- Two of these hold a drone's wing tube against a cross frame.
- Datum: the tube's axis. The tube is 35 mm in diameter and touches the frame's front face, 17.5 mm from the axis.
- The frame is of phenolic laminate, 3 mm thick, and has two 4.5 mm holes for each saddle, 23 mm above and below the axis. M4 × 12 screws enter from its rear.
- Load at 3 g: 560 N along the frame's face, square to the tube.
- The tube must not rattle or shift after many flights.
- The frame's sheet ends at a window 23 mm inboard of the upper screw.
- 120 a year.

A tube held without play needs a clamp that closes on the tube before it meets the frame. So the saddle is a U with a 35 mm bore, and its feet stop 0.2 mm short of the frame: the screws press the tube against the sheet before the feet touch. That grip alone is too weak, as the laminate (8 GPa) bends: a strip 46 mm wide closes the gap under about 80 N, and even held flat on the feet it presses the tube with only about 740 N. With a friction of 0.15 on both sides, this holds some 220 N of the 560 N, and the tube could shift by any play in the bore. So epoxy must go into the bore and under the feet before the screws are tightened. The load is then 0.7 MPa in the bore and 2 MPa under the feet, which epoxy carries easily. I mill it from a 6061 block. Its section is constant, so one setting cuts the shape. It is 14 mm wide with 3 mm of metal round the tube. The legs are 17.3 mm deep, enough for blind M4 threads of 11 mm, of which the screws use about 9. Each screw takes 280 N in shear, or 36 MPa on its core. Fillets of 4.5 mm join the legs to the bow.

The part in build123d (millimetres):

```python
"""Saddle."""

from functools import cache
from build123d import *

CORE = {3: 2.5, 4: 3.3, 5: 4.2}  # tap drills
SLEEVE_D = 35
SADDLE = (14, 23)


def rod(a, b, d):
    a, b = Vector(a), Vector(b)
    return Solid.make_cylinder(d / 2, (b - a).length, Plane(a, z_dir=b - a))


SADDLE_THREAD, SADDLE_DRILL = 11, 14


@cache
def make_saddle():
    """It draws the sleeve against the spar frame, which lies along +X."""
    r, (wide, leg) = SLEEVE_D / 2, SADDLE
    foot = r - 0.2
    with BuildPart() as part:
        with BuildSketch() as sketch:
            Circle(r + 3)
            with Locations((foot / 2, 0)):
                Rectangle(foot, 2 * leg + 10)
            with Locations((foot + 5, 0)):
                Rectangle(10, 80, mode=Mode.SUBTRACT)
            fillet([v for v in sketch.vertices() if abs(v.X) < 0.01 and abs(v.Y) < r + 4], 4.5)
            with Locations((r, 0)):
                SlotCenterToCenter(2 * r, SLEEVE_D, mode=Mode.SUBTRACT)
        extrude(amount=wide)
        for size, depth in ((4, SADDLE_THREAD), (CORE[4], SADDLE_DRILL)):
            add([rod((foot, y, wide / 2), (foot - depth, y, wide / 2), size) for y in (leg, -leg)], mode=Mode.SUBTRACT)
    return part.part


result = make_saddle()
```
